At the microscope station of a wafer turret, the arm comes down onto a fixed track plate by a steel roller, 10 mm in diameter, and needs a landing surface 4.5 mm above the plate's top face to bring the wafer to its height. Measured from the turret's axis, with x outward along the arm, the roller touches down at y = 0 between x = 60.5 and 66.5; the plate begins at x = 60, the arm's body moves up and down inside x = 58, and on the +y side the plate leaves room only up to y = 8. Arm, springs and wafer press with at most 16 N, landing at about 0.1 m/s once in every exchange, all day, in clean air that must stay free of particles; the yearly need is 60.

The pad's height sets the wafer's height, and its top takes a landing at every exchange. It is milled from 17-4 PH stainless bar that is already aged to H900, so no heat follows to tint the pad or change its height. This steel needs no coating, so there is none for the roller to wear off as dust.

The roller presses along a line about 5 mm long. By Hertz's formula that gives 0.418 × √(16 × 200 000 / (5 × 5)) = 150 MPa, which the bare steel bears at rest.

The landing presses harder. The plate is 8 mm aluminium, about 50 mm wide, and the roller lands about 55 mm out from the wall that carries it, so it gives way at about 3 × 70 000 × (50 × 8³ / 12) / 55³ = 2700 N/mm. Arm and wafer, about 0.75 kg at 0.1 m/s, then strike with 0.1 × √(0.75 × 2 700 000) = 142 N. With the 16 N that makes 158 N, and 150 × √(158 / 16) = 470 MPa. Annealed 303 yields at about 240 MPa, and under a line contact from about 1.67 × 240 = 400 MPa. So in 303 the pad would miss by about 70 MPa: the roller would beat a groove into it and raise particles. 17-4 PH, aged to H900, yields at about 1170 MPa and bears 1.67 × 1170 = 1950 MPa in such a contact, about four times what the landing brings.

The pad is 18 × 17 mm and 4.5 mm thick. Its inner edge is at x = 61, 3 mm from the arm's body. It reaches only to y = 5 on the side where the plate ends, and to y = −12 on the other, which makes room for two M3 screws. They are countersunk and stand at x = 73.5, so their recesses begin 3.6 mm outside the roller's path.

The part in build123d (millimetres):

```python
"""Rest pad, of 17-4 PH stainless aged to H900. The origin is on the turret's axis, 171 below the track plate's top face, on which the pad lies."""

from collections import namedtuple
from build123d import *

UP = (0, 0, 1)
DOWN = (0, 0, -1)
RIGHT = (1, 0, 0)
BACK = (0, 1, 0)
CUT = Mode.SUBTRACT
Screws = namedtuple("Screws", "standard d length way seats sunk washer split", defaults=[0, False, 0])
FLAT = "ISO10642"
CLEARANCE = {2: 2.4, 2.5: 2.9, 3: 3.4, 4: 4.5, 5: 5.5, 6: 6.6}
COUNTERBORE = {2.5: 5, 3: 6.5, 4: 8, 5: 9.5, 6: 11}
ARM_RISE = (0, 10, 18)
TRACK_Z = (163, 171)
TRACK_RIM = 167.5
REST_PAD = [(61, -12), (79, -12), (79, 5), (61, 5)]  # x outward along the arm
REST_PAD_SCREWS = Screws(FLAT, 3, 10, DOWN, [(73.5, y, 175.5) for y in (-7.5, 0.5)])


def outline(corners):
    """A polygon; a third number rounds that corner."""
    with BuildSketch() as sketch:
        with BuildLine():
            Polyline([c[:2] for c in corners], close=True)
        make_face()
        for x, y, radius in (c for c in corners if len(c) == 3):
            fillet(sketch.vertices().sort_by_distance((x, y, 0))[0], radius)
    return sketch.sketch


def prism(shape, span, axis="z", mode=Mode.ADD):
    """Extrudes corners or a sketch, drawn in (x, y), (x, z) or (y, z), over a span of the third axis."""
    plane, way = {"z": (Plane.XY, UP), "y": (Plane.XZ, BACK), "x": (Plane.YZ, RIGHT)}[axis]
    sketch = outline(shape) if isinstance(shape, list) else shape
    extrude(Pos(Vector(way) * span[0]) * (plane * sketch), span[1] - span[0], dir=way, mode=mode)


def rounds(starts, way, d, length, mode=Mode.ADD):
    with Locations(*[Plane(start, z_dir=way) for start in starts]):
        Cylinder(d / 2, length, align=(Align.CENTER, Align.CENTER, Align.MIN), mode=mode)


def drill(starts, way, d, depth):
    rounds(starts, way, d, depth, CUT)


def clear(*sets):
    """Clearance holes, with their counterbores or countersinks."""
    for s in sets:
        drill(s.seats, s.way, CLEARANCE[s.d], s.length)
        if s.sunk:
            drill(s.seats, -Vector(s.way), COUNTERBORE[s.d], s.sunk)
        if s.standard == FLAT:
            with Locations(*[Plane(seat, z_dir=s.way) for seat in s.seats]):
                Cone(1.12 * s.d, s.d / 2, 0.62 * s.d, align=(Align.CENTER, Align.CENTER, Align.MIN), mode=CUT)


with BuildPart() as p:
    prism(REST_PAD, (TRACK_Z[1], TRACK_RIM + ARM_RISE[2] - ARM_RISE[1]))
    clear(REST_PAD_SCREWS)

result = p.part
```
